- First gear of a servo's train, fixed on the motor's shaft.
- Datum: the motor's front face, z 0.
- Shaft: 0.6 mm, with a flat 0.2 mm from its axis, ending at z 1.5. The motor's nose stands to z 0.4.
- Mating wheel: 34 teeth, module 0.12, 20°, tip 4.2 mm, z 1.25 to 1.65, at 2.58 mm centres. Reduction 34:9.
- Ceiling above: z 1.9.
- Round the shaft: a 2 mm hole in the gear deck, up to z 1.1; the pinion enters through it with the motor.
- Passing wheel, not in mesh: tip 6.22 mm, z 0.6 to 1.05, its axis 3.98 mm from the motor's. This leaves 0.16 mm to a 1.42 mm tip circle.
- Up to 55,000 rpm; about 3 mN m at stall, reversing.
- Greased, inside a closed case.
- 5,000 a year.

Nine teeth of module 0.12 follow from the reduction. Unshifted, so few teeth would be undercut and leave almost no metal over the shaft. A shift of 0.62 and a 1.42 mm tip circle keep 0.15 mm between the bore and the tooth roots.

The bore is a blind D, 0.62 mm across. The flat carries the torque, so the retaining compound only has to keep the pinion in place. The closed end stops on the shaft's tip, which sets the height without a gauge.

The pinion runs from z 0.6 to 1.75, much longer than the wheel's 0.4 mm face. Most of the extra length lies below the wheel and gives 0.9 mm of bonded bore, while 0.2 mm stays free over the motor's nose.

A blind D bore with teeth this fine is a moulding job. It is made from 16MnCr5 powder, sintered and case hardened.

CAD program (CadQuery, mm):

```python
"""Motor pinion. Its blind D bore slips over the motor's shaft, stops on its end, and is bonded with retaining compound.

z = 0 on the pinion's foot, 0.6 mm above the motor's front face; the heights in the constants count from the servo's base.
"""

import math
import cadquery as cq

WINDOW_TOP = 13.2
MOTOR_FACE = WINDOW_TOP
MOTOR_SHAFT_D, MOTOR_SHAFT_L, MOTOR_FLAT = 0.6, 1.5, 0.2  # the flat, this far from the axis, drives the pinion
TIP_CLEARANCE, ROOT_ROUND = 0.2, 0.3  # in modules
# motor pinion to first gear
MODULE, PRESSURE, BACKLASH = 0.12, 20, 0.03
PINION, WHEEL, SHIFT = 9, 34, 0.62
PINION_D, WHEEL_D = 1.42, 4.2
BOND_PLAY = 0.02
CENTRE = MODULE * (PINION + WHEEL) / 2
MOTOR_PINION_FOOT, MOTOR_PINION_TOP = 13.8, 14.95


def d_outline(d, flat):
    """A round with a flat toward +X, this far from its centre."""
    half = math.sqrt((d / 2) ** 2 - flat**2)
    return cq.Workplane("XY").moveTo(flat, half).threePointArc((-d / 2, 0), (flat, -half)).close()


def involute(angle):
    return math.tan(angle) - angle


def teeth(count, shift, tip_r, root_r, root_round=ROOT_ROUND):
    """An involute spur gear with round roots and a tooth on +X."""
    pressure, pitch_r = math.radians(PRESSURE), MODULE * count / 2
    base_r = pitch_r * math.cos(pressure)
    thickness = MODULE * (math.pi / 2 + 2 * shift * math.tan(pressure)) - BACKLASH / 2

    def flank(r, tooth, side):
        half = thickness / (2 * pitch_r) + involute(pressure) - involute(math.acos(min(1, base_r / r)))
        angle = 2 * math.pi * tooth / count + side * half
        return r * math.cos(angle), r * math.sin(angle)

    start_r = max(base_r, root_r + root_round * MODULE)
    radii = [start_r + (tip_r - start_r) * share for share in (0, 0.1, 0.3, 0.6, 1)]
    outline = cq.Workplane("XY").moveTo(*flank(start_r, 0, -1))
    for k in range(count):
        outline = (
            outline.spline([flank(r, k, -1) for r in radii[1:]], includeCurrent=True)
            .lineTo(*flank(tip_r, k, 1))
            .spline([flank(r, k, 1) for r in radii[-2::-1]], includeCurrent=True)
            .threePointArc(flank(root_r, k + 0.5, 0), flank(start_r, k + 1, -1))
        )
    return outline.close()


pinion_teeth = teeth(PINION, SHIFT, PINION_D / 2, CENTRE - WHEEL_D / 2 - TIP_CLEARANCE * MODULE)
bore = d_outline(MOTOR_SHAFT_D + BOND_PLAY, MOTOR_FLAT + BOND_PLAY / 2).extrude(MOTOR_FACE + MOTOR_SHAFT_L - MOTOR_PINION_FOOT)
pinion = pinion_teeth.extrude(MOTOR_PINION_TOP - MOTOR_PINION_FOOT).cut(bore)

result = pinion
```
